- One piece for two jobs on a mobile robot, each held by a central M10 cap screw with a 16 mm head.
- Job 1, two places: keeps a wheel hub on its 25 mm shaft. The shaft ends 1 mm inside the hub's face. The corners of the hub's keyway lie 16.3 mm from the axis.
- Job 2, four places: closes the lower end of a 20 mm guide rod and backs a rubber ring, 34 mm outside and 20.5 mm inside, that stops the lift at the top of its stroke.
- At the guide rods it must pass through a 38 mm hole from below.
- Loads: about 900 N of side force from a wheel; the shock of the lift's stop.
- Dry indoor use; 2,400 a year.

One washer can serve both places if its diameter suits both. At 34 mm it backs the whole rubber ring, covers the hub's keyway, which ends at 16.3 mm radius, and still passes the 38 mm access hole with 2 mm all round.

The hub's bore leaves the washer unsupported inside 25 mm, because the shaft stops short. So it is 5 mm thick, much stiffer than a stock M10 washer, and made of C45. The hole is 11 mm, normal clearance for M10.

Turning from bar suits this size: the outside, the hole and a 1 mm chamfer on the outer face come in one clamping. The piece is parted off and its back is faced, so that it sits flat on hub or rod. Tumbling takes off the burrs, and zinc plating is enough indoors.

CAD program (FreeCAD, mm):

```python
"""End washer."""

import FreeCAD as App
import Part
from FreeCAD import Vector

CLEAR = {3: 3.4, 4: 4.5, 5: 5.5, 6: 6.6, 8: 9, 10: 11}  # ISO 273 clearance holes
WASHER_D, WASHER_T = 34, 5


def half_section(points):
    """The face that is revolved about z, from its (r, z) corners."""
    corners = [Vector(r, 0, z) for r, z in points]
    return Part.Face(Part.makePolygon(corners + corners[:1]))


WASHER_PROFILE = [(WASHER_D / 2, 0), (WASHER_D / 2, WASHER_T - 1), (WASHER_D / 2 - 1, WASHER_T)]
outside = WASHER_PROFILE
inside = CLEAR[10]

profile = half_section([(inside / 2, outside[0][1]), *outside, (inside / 2, outside[-1][1])])

result = profile.revolve(Vector(0, 0, 0), Vector(0, 0, 1), 360)
Part.show(result)
```
